- Moving jaw of a bench vise, with the slide that guides it.
- Datum: x = 0 at the gripping face, positive towards the rear jaw; z = 0 at the slide's underside.
- Guide: a tunnel 51.3 mm wide and 55.3 high. Its floor starts 17 mm ahead of the rear jaw's face, and its roof ends 153 mm behind that face. Opening 0 to 110 mm.
- Plate: 150 x 18.5 x 10 mm, top at z = 120, two M6 screws at y = ±44.5 entering 9 mm.
- Screw: 14 mm, axis at z = 31; its 25 mm head pushes at x = -60. A spring, washer and pin on it turn within a 34 mm circle, up to x = -26.
- A fixed nut, 23 mm across on a 22 mm wide foot, stands in the slide's path from x = 35 backwards.
- Throat at least 55 mm deep; chips fall from above.
- 9 kN at mid-plate. Low cost; 20,000 yearly.

The grip acts 80 mm above the screw, so 9 kN bends the slide with 718 N m. The nut stands in its path, so the slide becomes a channel open below, whose roof also keeps chips off the screw.

Under the throat the channel is only 20 mm wide and leaves 14 mm of crown: 35 MPa, which grey iron takes cheaply. It widens to 34 mm in front for spring and pin, and to 27 mm behind for the nut. A 12 mm front wall takes the screw's push.

The slide is 220 mm long. At 110 mm open it still bears over about 127 mm, which keeps the forces on floor and roof below 6 kN. Its top at z = 55 gives a 65 mm throat, with a 17 mm radius at the root.

It is sand cast on its side, with a core for the channel. Only the underside and a raised band at the top, 51 mm wide, are milled as guides; the legs stay rough at 48.

The part in CadQuery (millimetres):

```python
"""Front jaw. Heights count from the bench, so the slide's underside, z = 0 in the brief, lies at z = 48 here."""

import math
import cadquery as cq

DRAFT = 1.5
STOCK = 2
GUIDE_STOCK = 2.5
JAW_W = 150
JAW_TOP = 168
BEAM_TOP, BEAM_R, BEAM_EDGE = 167.3, 4, 1.5  # the beam that backs each plate
PLATE_T = 10
PLATE_H = 18.5
PLATE_HOLES = (-44.5, 44.5)
LEDGE, PLATE_Z = JAW_TOP - PLATE_H, JAW_TOP - PLATE_H / 2
M6 = 6
M6_DRILL, M6_DRILLED, M6_TAPPED = 5, 12.1, 10.5  # the screws enter 1.5 diameters
SLIDE_BOTTOM, SLIDE_TOP, SLIDE_END, SLIDE_HALF, SCREW_Z = 48, 103, 220, 24, 79
BAND_HALF, BAND_BOTTOM, BAND_START, BAND_EDGE = 25.5, 89.5, 13, 1
NOSE, NOSE_STOCK, NOSE_SEAT_D = -60, 1.9, 26  # spot face under the screw's head
JAW_BEAM_BACK, JAW_BEAM_FRONT, JAW_BEAM_UNDER = -22.5, -4, 135
LIP = (NOSE - NOSE_STOCK, 100.5, 2), (-64.5, 103, 2), (-64.5, 108, 2), (-58, 110.5, 5)  # x, z and radius
JAW_HOOD = (-44.3, 154.5, 56), (-17.5, 167), (-7, 139), (-16, 128, 12), (-16, SLIDE_TOP, 17)  # x, z and radius, down into the throat
JAW_FLARE = (-57, -SLIDE_HALF - 0.2), (-39, -49, 90), (-22, -63.5, 9), (-18, -76)  # x, y and radius
JAW_COVE = (-SLIDE_HALF, 135.5, 22), (-80, 140)  # y, z and radius
FRONT_WALL = 12
CHANNEL = (NOSE + FRONT_WALL, 17, 3), (-24, 17, 3), (-17, 10, 6), (18, 10, 10), (30, 13.5, 10), (85, 13.5), (140, 18)
JAW_HOLLOW, JAW_HOLLOW_HALF = ((-46, SCREW_Z), (-41, 140, 4), (-29, 140, 5), (-34, SCREW_Z)), 11  # in the head
SHANK_HOLE_D = 15


def tan(degrees):
    return math.tan(math.radians(degrees))


def stops(corners, inset=0):
    """The point of each sharp corner, or the start, middle and end of its arc, moved inward by the inset."""
    points = [cq.Vector(*c[:2]) for c in corners]
    following = points[1:] + points[:1]
    ways = [(q - p).normalized() for p, q in zip(points, following)]
    side = math.copysign(1, sum(p.cross(q).z for p, q in zip(points, following)))
    found = []
    for i, (corner, point) in enumerate(zip(corners, points)):
        before, after = ways[i - 1], ways[i]
        bend = side * before.cross(after).z  # positive at an outer corner
        point = point + (after - before) * (inset / bend)
        stop = [point]
        if len(corner) == 3:
            radius = corner[2] - math.copysign(inset, bend)
            half_angle = before.getAngle(after) / 2
            reach = radius * math.tan(half_angle)
            middle = point + (after - before).normalized() * (radius / math.cos(half_angle) - radius)
            stop = [point - before * reach, middle, point + after * reach]
        found.append([(p.x, p.y) for p in stop])
    return found


def outline(on, *corners, inset=0):
    """A closed wire through corners (u, v) or (u, v, radius), the first of them sharp."""
    first, *others = stops(corners, inset)
    on = on.moveTo(*first[0])
    for start, *arc in others:
        on = on.lineTo(*start)
        if arc:
            on = on.threePointArc(*arc)
    return on.close()


def cone_face(arc, far_start, half):
    """The drafted face of a rounded corner, from its arc at the parting to the near side."""
    start, middle, end = arc
    centre = cq.Edge.makeThreePointArc(start, middle, end).arcCenter()
    axis = (middle - start).cross(end - middle).normalized()
    angle = math.degrees((start - centre).getAngle(end - centre))
    section = cq.Wire.makePolygon([centre, start, far_start, centre - cq.Vector(0, half, 0)], close=True)
    wedge = cq.Solid.revolve(section, [], angle, centre, centre + axis)
    return cq.Workplane(obj=wedge).faces("%CONE").val()


def draw(half, *corners, edge=0):
    """A side outline, drawn with draft from the parting to the near side, where its edge is rounded."""
    faces, rims = [], []
    for depth in (0, half):
        inset = depth * tan(DRAFT)
        rim = outline(cq.Workplane("XZ", origin=(0, -depth, 0)), *corners, inset=inset).val()
        faces.append(cq.Face.makeFromWires(rim))
        rims.append([[cq.Vector(x, -depth, z) for x, z in stop] for stop in stops(corners, inset)])
    parting, near = rims
    for i, (a, b) in enumerate(zip(parting, near)):
        flat = cq.Wire.makePolygon([parting[i - 1][-1], a[0], b[0], near[i - 1][-1]], close=True)
        faces.append(cq.Face.makeFromWires(flat))
        if len(a) == 3:
            faces.append(cone_face(a, b[0], half))
    drawn = cq.Workplane(obj=cq.Solid.makeSolid(cq.Shell.makeShell(faces)))
    if edge:
        drawn = drawn.faces("<Y").edges().fillet(edge)
    return drawn


def trim(body, on, *corners):
    """Cuts an outline right through."""
    return body.cut(outline(cq.Workplane(on), *corners).extrude(300, both=True))


def blend(body, radius, *points):
    """Rounds the edges that lie nearest to these points."""
    edges = body.edges().vals()
    nearest = [min(edges, key=lambda e: e.distance(cq.Vertex.makeVertex(*p))) for p in points]
    return body.newObject(nearest).fillet(radius)


def hollow(half, corners):
    """A cored room in a jaw's head, which keeps its walls even."""
    return draw(half, *corners, edge=3).mirror("XZ", union=True)


def plate_seat(body, face, way):
    """Cuts the rebate for a plate whose face is at x = face, and its two tapped holes."""
    seat = face + way * PLATE_T
    body = trim(body, "XZ", (face, LEDGE), (seat, LEDGE), (seat, JAW_TOP + 1), (face, JAW_TOP + 1))
    for y in PLATE_HOLES:
        body = body.cut(tapped((seat, y, PLATE_Z), way, M6, M6_TAPPED, M6_DRILL, M6_DRILLED))
    return body


def tapped(mouth, way, d, depth, drill, drilled):
    """A blind tapped hole, with the drill's point, along x from its mouth."""
    return (
        cq.Workplane("XY", origin=mouth)
        .polyline([
            (0, 0),
            (0, d / 2),
            (way * depth, d / 2),
            (way * depth, drill / 2),
            (way * drilled, drill / 2),
            (way * (drilled + drill / 2 / tan(59)), 0),
        ])
        .close()
        .revolve(360, (0, 0, 0), (1, 0, 0))
    )


def jaw_casting():
    side, under, top = -SLIDE_HALF, SLIDE_BOTTOM - GUIDE_STOCK, SLIDE_TOP + GUIDE_STOCK
    cove = (side, 0), *JAW_COVE, (-80, 0)
    # nose with its lip, hood, throat and slide; the hood flares out to the beam
    jaw = draw(JAW_W / 2 - 3, (NOSE - NOSE_STOCK, under), *LIP, *JAW_HOOD, (SLIDE_END, SLIDE_TOP), (SLIDE_END, under))
    jaw = trim(jaw, "XY", *JAW_FLARE, (NOSE - 10, JAW_FLARE[-1][1]), (NOSE - 10, JAW_FLARE[0][1]))
    jaw = trim(jaw, "YZ", *cove)
    jaw = blend(jaw, 1.5, (-39, -48, 150), (-53, -26, 123), (-37, -50, 138))
    beam = draw(
        JAW_W / 2,
        (JAW_BEAM_BACK, JAW_BEAM_UNDER),
        (JAW_BEAM_BACK, BEAM_TOP, BEAM_R),
        (JAW_BEAM_FRONT, BEAM_TOP),
        (JAW_BEAM_FRONT, JAW_BEAM_UNDER),
        edge=BEAM_EDGE,
    )
    jaw = jaw.union(trim(beam, "YZ", *cove))
    band = draw(BAND_HALF + STOCK, (BAND_START, BAND_BOTTOM), (BAND_START, top), (SLIDE_END, top), (SLIDE_END, BAND_BOTTOM))  # guide band
    jaw = jaw.union(band)
    jaw = blend(jaw, 2, (110, side, BAND_BOTTOM))
    jaw = blend(jaw, 3, (-10, -15, 135))
    return jaw.mirror("XZ", union=True)


def channel(end, bottom):
    """The room in the slide: an arch over the screw, open below and at the rear."""
    half = (NOSE + FRONT_WALL, 0), *CHANNEL, (end, CHANNEL[-1][1]), (end, 0)
    level = (0, 0, SCREW_Z)
    arch = outline(cq.Workplane("XY", origin=level), *half).revolve(90, (0, 0, 0), (1, 0, 0))
    below = outline(cq.Workplane("XY", origin=level), *half).extrude(bottom - SCREW_Z)
    return arch.union(below).mirror("XZ", union=True).union(hollow(JAW_HOLLOW_HALF, JAW_HOLLOW))


jaw = jaw_casting().cut(channel(SLIDE_END + 1, 40))
jaw = trim(jaw, "XZ", (NOSE - 20, 0), (NOSE - 20, SLIDE_BOTTOM), (SLIDE_END + 10, SLIDE_BOTTOM), (SLIDE_END + 10, 0))

# machined top and sides of the guide band
guide = (
    cq.Workplane("YZ", origin=(BAND_START - 5, 0, SLIDE_TOP))
    .polyline([
        (-BAND_HALF - 5, -15),
        (-BAND_HALF, -15),
        (-BAND_HALF, -BAND_EDGE),
        (-BAND_HALF + BAND_EDGE, 0),
        (BAND_HALF - BAND_EDGE, 0),
        (BAND_HALF, -BAND_EDGE),
        (BAND_HALF, -15),
        (BAND_HALF + 5, -15),
        (BAND_HALF + 5, 15),
        (-BAND_HALF - 5, 15),
    ])
    .close()
    .extrude(SLIDE_END)
)
jaw = jaw.cut(guide)
jaw = plate_seat(jaw, 0, -1)

nose = (NOSE, 0, SCREW_Z)
jaw = jaw.cut(cq.Workplane("YZ", origin=nose).circle(SHANK_HOLE_D / 2).extrude(15, both=True))
jaw = jaw.cut(cq.Workplane("YZ", origin=nose).circle(NOSE_SEAT_D / 2).extrude(-5))

result = jaw
```
